- Slanting member between a wide base frame and a narrow post that holds up a vacuum chamber; there are three round the chamber.
- Measured from the chamber's vertical axis and the floor:
  - top: meets an upright post, 60 mm radially by 50 mm across, centred 252 mm out at height 608;
  - bottom: stands on the flat corner of the base frame, centred 539 mm out at height 198;
  - between: passes through a gusset 349 mm out, whose notch is 50.1 mm wide and starts at height 403.
- The post brings down 2.45 kN, a third of the 750 kg machine. Count on no sideways help from the chamber.
- Laboratory air, no vacuum.
- 24 pieces a year.

From 252 mm out at the top to 539 at the foot, over a height of 410, the leg leans 35°. With no help at the top it bends like a cantilever: 2.45 kN × 0.287 m = 703 N·m at the foot.

Rectangular tube of 60 × 50 × 3 in S235 suits this, with the 60 side in the plane of bending. Its section modulus is 10,100 mm³, so the bending stress is 70 MPa against a yield of 235. The 50 side passes the gusset's notch with 0.1 to spare only at its nominal size. Stock tube may be 0.5 over size, before any bulge of its sides, and then jams by at least 0.4. The gusset's designer is therefore asked to open the notch from 50.1 to 52 mm before the gussets are cut. That leaves a tube 0.5 over size another 1.5 mm for its bulge, and the weld fills the gap of about 1 mm a side. The leg itself needs no change for this.

The tube is sawn to about 500 mm on its centreline. Its foot is cut at 35° to lie flat on the frame. The top is mitred at 17.5°, half the lean, so that its section matches the post's and the weld runs wall to wall. Two 9 mm cross holes, 388 and 465 mm down from the knee, lie on the neutral line, where they hardly weaken it. The leg is powder coated after welding.

The model, in OpenSCAD:

```openscad
// Leg. Hangs down z from the knee.

$fn = 96;

BEAM = 80;
BEAM_Z = 158;
BEAM_TOP = BEAM_Z + BEAM / 2;
LEG_W = 50;
LEG_DEEP = 60;
LEG_WALL = 3;
LEG_LEAN = 35;
LEG_HOLES = [388, 465];  // down the leg from the knee
LEG_HOLE_D = 9;
KNEE_Z = 608;

length = (KNEE_Z - BEAM_TOP) / cos(LEG_LEAN);

module rounded_rectangle(w, h, r) {
    offset(r = r)
        square([w - 2 * r, h - 2 * r], center = true);
}

// Saws off what lies above the xy plane of its place.
module cut_off() {
    translate([-900, -900, 0])
        cube([1800, 1800, 900]);
}

module box_tube(w, h, wall, z0, z1) {
    translate([0, 0, z0])
        linear_extrude(height = z1 - z0)
            difference() {
                rounded_rectangle(w, h, 2 * wall);
                rounded_rectangle(w - 2 * wall, h - 2 * wall, wall);
            }
}

module leg() {
    difference() {
        box_tube(LEG_DEEP, LEG_W, LEG_WALL, -length - LEG_DEEP, LEG_DEEP);

        rotate([0, LEG_LEAN / 2, 0])
            cut_off();
        translate([0, 0, -length])
            rotate([0, 180 + LEG_LEAN, 0])
                cut_off();

        for (s = LEG_HOLES)
            translate([0, 0, -s])
                rotate([-90, 0, 0])
                    cylinder(d = LEG_HOLE_D, h = 2 * LEG_W, center = true);
    }
}

leg();
```
